Each side of a robot's forearm is open for its wrist drives and needs closing against coolant, to IP67. That makes two covers an arm, 10,000 a year.

Measure x along the forearm's roll axis from the elbow, z up and y outward, in mm. The land is at y 42.5 on either side, with 1.5 foam to be squeezed to 1. M3 threads: (148, ±32), (233, ±39), (324, ±35.5), (371.5, 0). The land has a round rear end at x 135 and a round tip at about x 376; the link is about 86 high at the joint.

Pulleys, Ø36, turn out to y 56.7 at x 335 and, depending on the side, x 198.5 or 248. When the forearm folds and rolls, this cover has to pass a hollow about the roll axis, of 61 radius at x 135, widening evenly to 70 at x 185 and 70 from there on. Expect knocks from door frames.

The threads lie symmetrically about the roll axis, so one shape can serve both sides, turned over. That puts all 10,000 a year through a single die. I choose A380, pressure die cast, with a 2.5 mm wall.

The cover carries on the forearm's rounded section and bulges to y 61. Its inside is then at 58.5, which leaves 1.8 mm over the pulleys' middles and about 1 mm over their rims. The well-rounded corners keep it within the hollow when the forearm rolls: they reach about 61 mm from the axis at x 160, where the hollow has 65, and 65 mm where it has 70.

Screw heads sit in bosses at y 47.3. For the two rear screws, at x 148, that is too high: the shell's outside slopes below such a seat only 1.4 mm outward of the screw's middle, so nearly a third of the head's bearing face would hang free. These two seats therefore lie at y 45.5, where the metal reaches about 2.9 mm from the screw's middle and carries the whole head, of 2.75 mm radius. They take M3x8 screws, which reach 5 mm into the link. At the tip and at these two the shell is so low that a round counterbore would leave a feather edge, so those three seats are open to the rim. Stops round the holes stand 1 mm proud and meet the land metal to metal, which fixes the foam's squeeze.

CAD program (build123d, mm):

```python
"""Forearm cover."""

import math
from bisect import bisect
from functools import cache
from itertools import accumulate
from build123d import *

FOREARM_LENGTH = 335  # to the wrist centre
X, Y, Z = Vector(1, 0, 0), Vector(0, 1, 0), Vector(0, 0, 1)
DRIVE = 1
COVER_WALL = 2.5
DRAFT = math.tan(math.radians(1.2))
GASKET_GAP = 1
CLEAR = {2.5: 2.9, 3: 3.4, 4: 4.5, 5: 5.5, 6: 6.6, 10: 11}
HEAD = {2.5: 4.5, 3: 5.5, 4: 7, 5: 8.5, 6: 10, 10: 16}  # ISO 4762
FOREARM = [(x, h, h, w, n, n) for x, h, w, n in (
    (80, 46, 46, 2), (92, 46, 46, 2), (112, 44.5, 47, 2.3), (135, 44, 52, 3), (160, 45, 58, 3.6), (195, 47.5, 61, 3.8),
    (237, 48, 61, 3.8), (287, 46.5, 61, 3.8), (FOREARM_LENGTH, 43.5, 61, 3.8))]
FOREARM_LAND = 42.5
FOREARM_COVER_X = 135
FOREARM_SCREWS = [(x, s * z) for x, z in ((148, 32), (233, 39), (324, 35.5)) for s in (-1, 1)] + [(371.5, 0)]


def outline(circles, inset=0, y=0):
    """A side view that runs anticlockwise round circles (x, z, radius) and along the tangents between them."""
    rounds = [(Vector(x, y, z), r - inset) for x, z, r in circles]
    pairs = list(zip(rounds, rounds[1:] + rounds[:1]))
    normals = [math.atan2((b - a).Z, (b - a).X) - math.acos((p - q) / (b - a).length) for (a, p), (b, q) in pairs]
    edges = []
    for k, ((a, p), (b, q)) in enumerate(pairs):
        sweep = (normals[k] - normals[k - 1]) % math.tau - math.tau * (p < 0)
        ways = [Vector(math.cos(t), 0, math.sin(t)) for t in (normals[k - 1], normals[k - 1] + sweep / 2, normals[k])]
        edges += [Edge.make_three_point_arc(*(a + way * p for way in ways)), Edge.make_line(a + ways[2] * p, b + ways[2] * q)]
    return Wire(edges)


def prism(circles, *levels):
    """A side view drawn along y through levels (y, inset)."""
    return Solid.make_loft([outline(circles, inset, y) for y, inset in levels], ruled=True)


def spun(profile, at=(0, 0, 0), way=Z):
    """A closed profile of (diameter, height) revolved about way."""
    points = [p for p, q in zip(profile, profile[-1:] + profile) if p != q]
    face = Face(Wire.make_polygon([(d / 2, 0, z) for d, z in points]))
    return Plane(origin=at, z_dir=way) * Solid.revolve(face, 360, Axis.Z)


def section(x, below, above, half, full_below, full_above, steep=1):
    """The outline across a link at x. Both halves lean in from the parting at y = 0."""
    fine = []
    for k in range(401):
        s, c = math.sin(k * math.pi / 400) * (0 < k < 400), math.cos(k * math.pi / 400)
        high, full = (above, full_above) if c > 0 else (-below, full_below)
        y = half * s ** (2 / full)
        fine.append(Vector(x, y, (high - math.copysign(min(DRAFT * steep * y, 0.5 * abs(high)), high)) * abs(c) ** (2 / full)))
    run = [0, *accumulate((b - a).length for a, b in zip(fine, fine[1:]))]
    spots = [(bisect(run, s := run[-1] * k / 14) - 1, s) for k in range(1, 14)]
    points = [fine[0], *(fine[i] + (fine[i + 1] - fine[i]) * ((s - run[i]) / (run[i + 1] - run[i])) for i, s in spots), fine[-1]]
    ways = [Vector(0, s, -min(DRAFT * steep, 0.3)).normalized() * (run[-1] / 14) for s in (1, -1)]
    edge = Edge.make_spline(points, ways, parameters=list(range(15)), scale=False)
    return Wire([edge, edge.mirror(Plane.XZ)])


def even(rows, count):
    """Rows at even steps, on curves that pass through the given ones and never overshoot them."""
    steps = [math.hypot(b[0] - a[0], max(abs(v - u) for u, v in zip(a[1:4], b[1:4]))) for a, b in zip(rows, rows[1:])]
    rates = [[(v - u) / h for u, v in zip(a, b)] for a, b, h in zip(rows, rows[1:], steps)]
    slopes = [rates[0], *([2 * p * q / (p + q) if p * q > 0 else 0 for p, q in zip(a, b)] for a, b in zip(rates, rates[1:])), rates[-1]]
    out = []
    for i in range(count):
        s, k = i * sum(steps) / (count - 1), 0
        while k < len(steps) - 1 and s > steps[k]:
            s, k = s - steps[k], k + 1
        t, h = s / steps[k], steps[k]
        out.append([(1 + 2 * t) * (1 - t) ** 2 * a + t * (1 - t) ** 2 * h * p + t * t * (3 - 2 * t) * b + t * t * (t - 1) * h * q
                    for a, b, p, q in zip(rows[k], rows[k + 1], slopes[k], slopes[k + 1])])
    return out


def flowing(rows, wall=0, round_end=False, count=20):
    """A smooth link along x through rows, or the room inside it. A round end is a barrel about y on the last row."""
    rows = [(x, below - wall, above - wall, half - wall, *full) for x, below, above, half, *full in rows]
    if round_end:
        x, r, _, half, *full = rows[-1]
        for f in (0.99, 0.97, 0.93, 0.87, 0.8, 0.7, 0.6, 0.5, 0.4, 0.3, 0.2, 0.12):
            rows.append((x + r * math.sqrt(1 - f * f), r * f, r * f, half * (1 - 1.3 * (1 - f) ** 4), *full))
    rows = even(rows, count)
    near = [(rows[max(k - 1, 0)], rows[min(k + 1, count - 1)]) for k in range(count)]
    steep = [min(math.hypot(1, (b[1] - a[1]) / (b[0] - a[0])), 4) for a, b in near]
    return Solid.make_loft([section(*row, s) for row, s in zip(rows, steep)])


def cover_form(skin, hollow, screws, side, land, seat, thread):
    """A die-cast cover as its outside, its hollow between the screw bosses, the pins that form its screw holes, and the stops that bear on the link."""
    d, hole, joint, way = HEAD[thread] + 0.8, CLEAR[thread], land + GASKET_GAP, Y * side
    pin = [(0, joint), (hole, joint), (hole + 0.4, seat), (d, seat), (d + 1.2, seat + 22), (0, seat + 22)]
    stop = [(hole, land), (hole + 1.8, land), (hole + 2, joint), (hole, joint)]
    lug = [(0, land - 3), (d + 3.4, land - 3), (d + 5.4, seat + 22), (0, seat + 22)]
    with BuildPart() as room:
        add(hollow)
        split(bisect_by=joint_plane(side, land - 0.5))
        for x, z in screws:
            add(spun(lug, (x, 0, z), way), mode=Mode.SUBTRACT)
    return skin, room.part, *([spun(profile, (x, 0, z), way) for x, z in screws] for profile in (pin, stop))


def joint_plane(side, land):
    return Plane(origin=Y * side * (land + GASKET_GAP), x_dir=X, z_dir=Y * side)


FOREARM_SEAT, REAR_SEAT = 47.3, 45.5  # under the screws' heads; the two rear ones sit lower, as the shell slopes away there


def seat_notch(seat, thread, reach=8):
    """Opens a screw's seat to the cover's rim, along the seat's x, where a counterbore would leave a feather edge."""
    with BuildPart(mode=Mode.PRIVATE) as notch:
        for high, wide in ((0, HEAD[thread] + 1), (22, HEAD[thread] + 2.2)):
            with BuildSketch(seat.offset(high)):
                SlotCenterPoint((reach / 2, 0), (reach, 0), wide)
        loft()
    return notch.part


COVER_END = [(FOREARM_COVER_X + 90, 0, 90), (420, 0, 70)]  # the covers take all of the sides ahead of a round end


@cache
def forearm_skin(inset=0):
    return flowing(FOREARM, inset, round_end=True, count=36)


@cache
def forearm_cover_form():
    """The seats of the screw at the tip and of the two rear ones are open to the rim."""
    skin, hollow = (forearm_skin(inset) & prism(COVER_END, (FOREARM_LAND - 3, inset - 0.2), (70, inset + 1.3)) for inset in (0, COVER_WALL))
    skin, hollow, pins, stops = cover_form(skin, hollow, FOREARM_SCREWS, DRIVE, FOREARM_LAND, FOREARM_SEAT, 3)
    x, z = FOREARM_SCREWS[-1]
    rear = [seat_notch(Plane(origin=(u, REAR_SEAT, v), x_dir=(0, 0, v), z_dir=Y), 3) for u, v in FOREARM_SCREWS[:2]]
    return skin, hollow, [*pins, *rear, seat_notch(Plane(origin=(x, FOREARM_SEAT, z), x_dir=X, z_dir=Y), 3)], stops


form = forearm_cover_form()
joint = joint_plane(DRIVE, FOREARM_LAND)

skin, hollow, pins, stops = form
with BuildPart() as part:
    add(skin)
    split(bisect_by=joint)
    add(hollow, mode=Mode.SUBTRACT)
    add(pins, mode=Mode.SUBTRACT)
    add(stops)

result = part.part
```
